- Holds a swivelling ball nozzle in its seat at the rear of a pool cleaner, and limits its tilt to 25° any way.
- Datum: the flat face of the seat's housing, square to the nozzle's axis.
- The ball is 15 mm across, its centre 1 mm inside the datum. A 7.5 mm stem leaves it outward.
- Two holes for 4.2 mm tapping screws lie 12.5 mm above and below the axis. The screws' heads are 8 mm across.
- The part goes in through a window 31 mm wide and 36 high.
- Load: 3.5 bar on a seal 14.5 mm across, 58 N outward.
- Chlorinated water; the owner moves the nozzle by hand.
- 15,000 a year.

The window limits the outline, so the plate is 24 mm wide and 35 mm high with corners of 10 mm radius, and the screws stand above and below the ball. It is 3 mm thick. A low boss brings the middle to 4.2 mm, where more depth is needed to hold the ball; it is cut away round the screws' heads.

Inside is a spherical seat of 7.58 mm radius, 0.08 mm larger than the ball's. From outside a 25° cone opens the mouth. The two meet in a hole about 12.4 mm across, so the 15 mm ball can't pass. At full tilt the stem lies along the cone and stops on a line rather than a point.

The 58 N gives each screw 29 N. Acetal lets the ball slide without grease. The moulding parts at the inner face: one half forms the seat, the other the cone.

The model, in build123d:

```python
"""Nozzle retainer."""

from math import cos, radians, tan
from build123d import *

DRAFT = 1.0
CLEAR_D = 4.5
BOSS_D = 8.6
TUBE_X = 33
NOZZLE_X = 141
BALL_D = 15
NOZZLE_D = 7.5
RETAINER_W, RETAINER_T, RETAINER_BOSS, RETAINER_SCREW, NOZZLE_TILT = 24, 3, (20, 4.2), 12.5, 25


def slope(height, angle=DRAFT):
    return height * tan(radians(angle))


def level(z):
    return Plane.XY.offset(z)


def outline(points, plane=Plane.XZ):
    with BuildSketch(plane) as sketch:
        with BuildLine():
            Polyline(*points, close=True)
        make_face()
    return sketch.sketch


def discs(plane, d, spots=((0, 0),)):
    with BuildSketch(plane) as sketch:
        with Locations(*spots):
            Circle(d / 2)
    return sketch.sketch


def pads(plane, length, width, radius, spots=((0, 0),)):
    with BuildSketch(plane) as sketch:
        with Locations(*spots):
            RectangleRounded(length, width, radius) if radius else Rectangle(length, width)
    return sketch.sketch


RETAINER_X = NOZZLE_X - TUBE_X + 1
RETAINER_SCREWS = [(0, -RETAINER_SCREW), (0, RETAINER_SCREW)]
SOCKET_R = BALL_D / 2 + 0.08
BALL_AT = NOZZLE_X - TUBE_X - RETAINER_X


def retainer_mouth(z):
    """The radius of the cone against which the nozzle's stem stops at full tilt."""
    return (NOZZLE_D / 2 + 0.05) / cos(radians(NOZZLE_TILT)) + slope(z - BALL_AT, NOZZLE_TILT)


boss, top = RETAINER_BOSS
with BuildPart() as retainer:
    extrude(pads(Plane.XY, RETAINER_W, 2 * RETAINER_SCREW + 10, 10), amount=RETAINER_T, taper=DRAFT)
    extrude(discs(level(RETAINER_T), boss), amount=top - RETAINER_T, taper=60)
    extrude(discs(level(RETAINER_T), BOSS_D, RETAINER_SCREWS), amount=top, mode=Mode.SUBTRACT)
    with Locations((0, 0, BALL_AT)):
        Sphere(SOCKET_R, mode=Mode.SUBTRACT)
    revolve(outline([(0, 1), (retainer_mouth(1), 1), (retainer_mouth(top), top), (0, top)]), Axis.Z, mode=Mode.SUBTRACT)
    extrude(discs(Plane.XY, CLEAR_D, RETAINER_SCREWS), amount=RETAINER_T, mode=Mode.SUBTRACT)

result = retainer.part
```
